This part carries the gripper of a small robot at a distance from the tool cup, so that the hand clears the wrist. Datum: the cup's end face, z towards the gripper.

- Cup: Ø60 face with a central boss, Ø16 and 8 mm long. The boss has an M8 thread from its tip, 15 mm deep. A Ø4 pin hole lies at x = -13, y = 0. Four Ø10 screw recesses, 3 mm deep, at 45° on a circle of 31.5 mm, and a Ø5 pin hole on the same circle at y = 0 break the face.
- Gripper's top plate: its face is at z = 38. It has a Ø22 bore, 9 mm deep and open beyond, and four 3.4 mm holes at x = ±11, y = ±17.5. Their M3 screws come from below and reach 6.2 mm past the face.
- The hand must keep its angle when it is taken off and put back.
- Load: 90 N sideways at z = 93, and 19 N·m about the axis.
- Every gram counts against the payload.
- Oil mist; 300 a year.

The cup offers one central thread, so a single M8 bolt holds the neck. I turn the neck from 6061-T6 and anodise it; aluminium spares the payload.

The stem is Ø36. A 16 mm socket in its top, 8.5 mm deep, fits over the cup's boss and centres it, so the ring round it bears. The load bends this joint with 90 N × 93 mm = 8.4 N·m. The cup's screw recesses cut into the ring, and leave it whole only up to 21.5 mm. To keep that part closed, the bolt must pull about 8.4 × 8 × 21.5 / (21.5² + 17²) = 1.9 kN, which an M8 exceeds many times. A Ø4 dowel, 13 mm off the axis, sets the neck's angle on the cup.

The gripper's screws lie 20.7 mm from the axis, outside the stem. So the neck widens by a cone to a foot of 50 mm, 8 mm thick at its rim, with four M3 threads. A pilot of 22 mm, 3 mm long, centres the plate. The bolt's head is sunk 7 mm into it, and the plate's bore takes the last millimetre.

The gripper covers the bolt, so the hand comes off at the M3 screws, whose 3.4 mm holes alone would let it turn by 0.2 / 20.7, or 0.55°, either way. So a second Ø4 dowel, 12 mm long, is pressed 6 mm deep into the foot at x = 18, y = 0. I ask the plate's designer for a reamed hole of 4.05 mm there, at least 7 mm deep. The play of dowel and pilot then leaves (0.025 + 0.015) / 18, or 0.13°, either way.

CAD program (build123d, mm):

```python
"""Neck. The cup's end face lies at z = -73 here, and the gripper is towards -z."""

import math
from collections import namedtuple
from build123d import *

PITCHES = {2.5: 0.45, 3: 0.5, 4: 0.7, 5: 0.8, 6: 1.0, 8: 1.25, 10: 1.5, 12: 1.75}
CLEAR = {2.5: 2.9, 3: 3.4, 4: 4.5, 5: 5.5, 6: 6.6, 8: 9, 10: 11}  # through holes
SINK = {3: 6, 4: 8, 5: 10, 6: 11, 8: 15, 12: 20}  # counterbores
FIT = 0.03
CUP_Z = (-57, -73)
NECK_D = 36
NECK_FOOT = 50
NECK_Z = (-103, -111)
NECK_BLEND = 8
CUP_BOSS, NECK_PILOT, NECK_BOLT_Z, NECK_SCREW = (16, 8), 22, -107, (11, 17.5)


def corners(x, y):
    return [(x, y), (-x, y), (-x, -y), (x, -y)]


def up(z, x=0, y=0):
    return Plane((x, y, z), (1, 0, 0), (0, 0, 1))


def down(z, x=0, y=0):
    return Plane((x, y, z), (1, 0, 0), (0, 0, -1))


def outline(points, plane=Plane.XY, r=0):
    """A polygon, its corners rounded by r."""
    with BuildSketch(plane) as sketch:
        with BuildLine():
            Polyline(*points, close=True)
        make_face()
        if r:
            fillet(sketch.vertices(), r)
    return sketch.sketch


def half_section(points):
    """(radius, z) corners, to be revolved about Z."""
    return outline(points, Plane.XZ)


Cut = namedtuple("Cut", "kind name plane spots size depth more", defaults=[None])
CENTRE = [(0, 0)]


def drilled(name, plane, spots, d, depth):
    return Cut("drill", name, plane, spots, d, depth)


def tapped(name, plane, spots, thread, depth, pitch=None):
    return Cut("tap", name, plane, spots, thread, depth, pitch or PITCHES[thread])


def reamed(name, plane, spots, d, depth):
    return Cut("ream", name, plane, spots, d, depth)


def sunk(name, plane, spots, d, rise):
    """A counterbore or spot face whose floor is the plane."""
    return Cut("sink", name, plane.offset(rise), spots, d, rise)


def tap_drill(cut):
    return math.floor((cut.size - cut.more) * 20 + 0.501) / 20


def tap_room(cut):
    return 2 * cut.more


def cutter(cut):
    """The metal that one feature takes away, below z = 0."""
    if cut.kind in ("face", "pocket"):
        shape = Solid.make_box(*cut.size, cut.depth, Plane((-cut.size[0] / 2, -cut.size[1] / 2, -cut.depth)))
        return shape.fillet(cut.more, shape.edges().filter_by(Axis.Z)) if cut.more else shape
    r, z = cut.size / 2, -cut.depth
    if cut.kind == "tap":
        core, floor = tap_drill(cut) / 2, z - tap_room(cut)
        points = [(0, 0), (r, 0), (r, z), (core, z), (core, floor), (0, floor - 0.364 * core)]
    elif cut.kind == "drill":
        points = [(0, 0), (r, 0), (r, z), (0, z - 0.364 * r)]
    elif cut.kind == "ream":
        points = [(0, 0), (r, 0), (r, z), (r - 0.1, z), (r - 0.1, z - 0.6), (0, z - 0.6 - 0.364 * (r - 0.1))]
    elif cut.kind == "cone":
        points = [(0, 0), (r, 0), (0, z)]
    elif cut.kind == "neck":
        points = [(r - 0.5, 0), (cut.more / 2, 0), (cut.more / 2, z), (r, z), (r, -0.5)]
    elif cut.kind == "side_groove":
        points = [(r, 0), (cut.more / 2, 0), (cut.more / 2, z), (r, z)]
    elif cut.kind == "groove":
        points = [(r - cut.more / 2, 0), (r + cut.more / 2, 0), (r + cut.more / 2, z), (r - cut.more / 2, z)]
    elif cut.kind == "bore" and cut.more[1]:
        points = [(0, 0), (r + cut.more[1], 0), (r, -cut.more[1]), (r, z), (0, z)]
    else:
        points = [(0, 0), (r, 0), (r, z), (0, z)]
    return Solid.revolve(Face(Wire.make_polygon([(x, 0, h) for x, h in points])), 360, Axis.Z)


def machine(cuts):
    """Takes the features out of the part that is being built."""
    for cut in cuts:
        tool = cutter(cut)
        add([tool.moved(cut.plane.location * Pos(*spot)) for spot in cut.spots], mode=Mode.SUBTRACT)


def turned(profile):
    outside, inside = profile
    return half_section(outside + (inside or [(0, outside[0][1]), (0, outside[-1][1])])[::-1])


def stepped(*steps, lead=0.5, inside=False):
    """A turned outline from (diameter, from, to) steps, with a lead-in on every edge that stands out."""
    points, way = [], 1 if inside else -1
    for k, (d, z0, z1) in enumerate(steps):
        for other, z, inward in ((k - 1, z0, 1), (k + 1, z1, -1)):
            drop = (steps[other][0] - d) * way / 2 if 0 <= other < len(steps) else 2
            edge = (d / 2 + way * lead if drop > lead + 0.3 else steps[other][0] / 2, z)
            points += [edge, (d / 2, z + inward * lead)][::inward] if drop > 0 else [(d / 2, z)]
    return list(dict.fromkeys(points))


CUP_TIP = CUP_Z[1] - CUP_BOSS[1]
NECK_DOWEL = [(-13, 0)]
HAND_DOWEL = [(18, 0)]  # pressed into the foot; it keeps the hand's angle, in a 4.05 hole in the gripper's plate
NECK_TIP, NECK_HOLES = NECK_Z[1] - 3, corners(*NECK_SCREW)
NECK = ([*stepped((NECK_PILOT - FIT, NECK_TIP, NECK_Z[1]), (NECK_FOOT, NECK_Z[1], NECK_Z[0]))[:-2], (NECK_FOOT / 2, NECK_Z[0]), (NECK_D / 2, NECK_Z[0] + NECK_BLEND), (NECK_D / 2, CUP_Z[1] - 0.5), (NECK_D / 2 - 0.5, CUP_Z[1])],
        [(0, NECK_TIP), (0, CUP_TIP - 0.5), (CUP_BOSS[0] / 2, CUP_TIP - 0.5), (CUP_BOSS[0] / 2, CUP_Z[1] - 0.5), (CUP_BOSS[0] / 2 + 0.5, CUP_Z[1])])
NECK_CUTS = [sunk("bolt's head", down(NECK_BOLT_Z), CENTRE, SINK[8], NECK_BOLT_Z - NECK_TIP), drilled("bolt", down(NECK_BOLT_Z), CENTRE, CLEAR[8], CUP_TIP - NECK_BOLT_Z + 1),
             tapped("plates", down(NECK_Z[1]), NECK_HOLES, 3, 7), reamed("dowel", up(CUP_Z[1]), NECK_DOWEL, 4, 7),
             reamed("hand's dowel", down(NECK_Z[1]), HAND_DOWEL, 4, 7)]

with BuildPart() as neck:
    revolve(turned(NECK), Axis.Z)
    machine(NECK_CUTS)

result = neck.part
```
